- Drives an excavator's turret round a fixed ring with inner teeth.
- Ring: 62 teeth, module 5, pressure angle 20°, profile shift 0.5. The centres are 125 mm apart.
- Motor shaft: six splines, 28 × 34 mm, keys 6.93 mm wide, centred on the 28 mm diameter. It ends 35.5 mm from its shoulder, with an M8 thread in the end.
- Measured from that shoulder, the ring's teeth run from 4.1 to 40.1 mm. A fixed plate lies at 50.1 mm, and the end fastening needs 12 mm of the room before it.
- Torque: 400 N·m driving, 500 N·m held by the brake, both ways, with shocks.
- The shaft's bearings take 20 kN sideways.
- Greased, and covered by the turret's base.
- 20 a year.

The centre distance fixes the tooth count: 62 − 2 × 125 / 5 = 12. So few teeth would be undercut at the root. A profile shift of 0.5 prevents that, matches the ring's and keeps the centres at 125 mm. The teeth are thinned by 0.3 mm for backlash.

At 500 N·m the tooth force is 500 / 0.030 = 16.7 kN, or 17.7 kN on the bearings, within their 20. With shocks both ways this calls for hardened 42CrMo4. The blank is turned, hobbed right through and broached.

The pinion is 36 mm wide, 0.5 mm more than the splined length, so the end washer clamps it and not the shaft. About 32 mm of that meets the ring.

The bore is ground to 28 mm after hardening and does the centring. The slots are 7.07 mm wide, which leaves 0.07 mm at each flank. Between spline and tooth root 9 mm of steel remains.

The model, in FreeCAD:

```python
"""Slew pinion."""

import math
import FreeCAD as App
import Part
from FreeCAD import Vector

MODULE = 5
PINION_TEETH = 12
SHIFT = 0.5
BACKLASH = 0.3
PINION_W = 36
SPLINES, SPLINE_BORE, SPLINE_D = 6, 28, 34  # ISO 14, centred on the ground bore
SPLINE_SLOT = 7.07


def polar(r, angle):
    return Vector(r * math.cos(math.radians(angle)), r * math.sin(math.radians(angle)), 0)


def involute_teeth(teeth, root, tip, thick):
    """A gear's outline, a tooth along x; thick is the tooth's width on the pitch circle, pressure angle 20."""
    pitch, pressure = MODULE * teeth / 2, math.radians(20)
    base = pitch * math.cos(pressure)
    involute = lambda r: math.tan(a := math.acos(min(base / r, 1))) - a
    half = lambda r: math.degrees(thick / (2 * pitch) + involute(pitch) - involute(r))
    low = max(root, base)
    radii = [low + (tip - low) * f for f in (0, 0.12, 0.35, 0.65, 1)]
    arcs = []
    for k in range(teeth):
        at, following = 360 * k / teeth, 360 * (k + 1) / teeth
        up, down = [polar(r, at - half(r)) for r in radii], [polar(r, at + half(r)) for r in radii[::-1]]
        arcs += [Part.Arc(*up[:3]), Part.Arc(*up[2:]), Part.Arc(up[-1], polar(tip, at), down[0])]
        arcs += [Part.Arc(*down[:3]), Part.Arc(*down[2:])]
        middle, gap = (at + following) / 2, 180 / teeth - half(low)
        floor = 0.46 * gap
        # the fillets that the hob leaves, on both sides of the floor
        knee = root + 0.35 * (low - root)
        arcs.append(Part.Arc(polar(low, middle - gap), polar(knee, middle - 0.86 * gap), polar(root, middle - floor)))
        arcs.append(Part.Arc(*[polar(root, middle + way * floor) for way in (-1, 0, 1)]))
        arcs.append(Part.Arc(polar(root, middle + floor), polar(knee, middle + 0.86 * gap), polar(low, middle + gap)))
    return Part.Face(Part.Wire([arc.toShape() for arc in arcs]))


def spline_cutters(width):
    cutters = [Part.makeCylinder(SPLINE_BORE / 2, PINION_W)]
    for k in range(SPLINES):
        slot = Part.makeBox(SPLINE_D / 2, width, PINION_W, Vector(0, -width / 2, 0))
        cutters.append(slot.rotated(Vector(0, 0, 0), Vector(0, 0, 1), 360 * k / SPLINES))
    return cutters


pitch = MODULE * PINION_TEETH / 2
outline = involute_teeth(PINION_TEETH, pitch - MODULE * (1.25 - SHIFT), pitch + MODULE * (1 + SHIFT), MODULE * (math.pi / 2 + 2 * SHIFT * math.tan(math.radians(20))) - BACKLASH)
pinion = outline.extrude(Vector(0, 0, PINION_W))
pinion = pinion.cut(spline_cutters(SPLINE_SLOT))

result = pinion
Part.show(result)
```
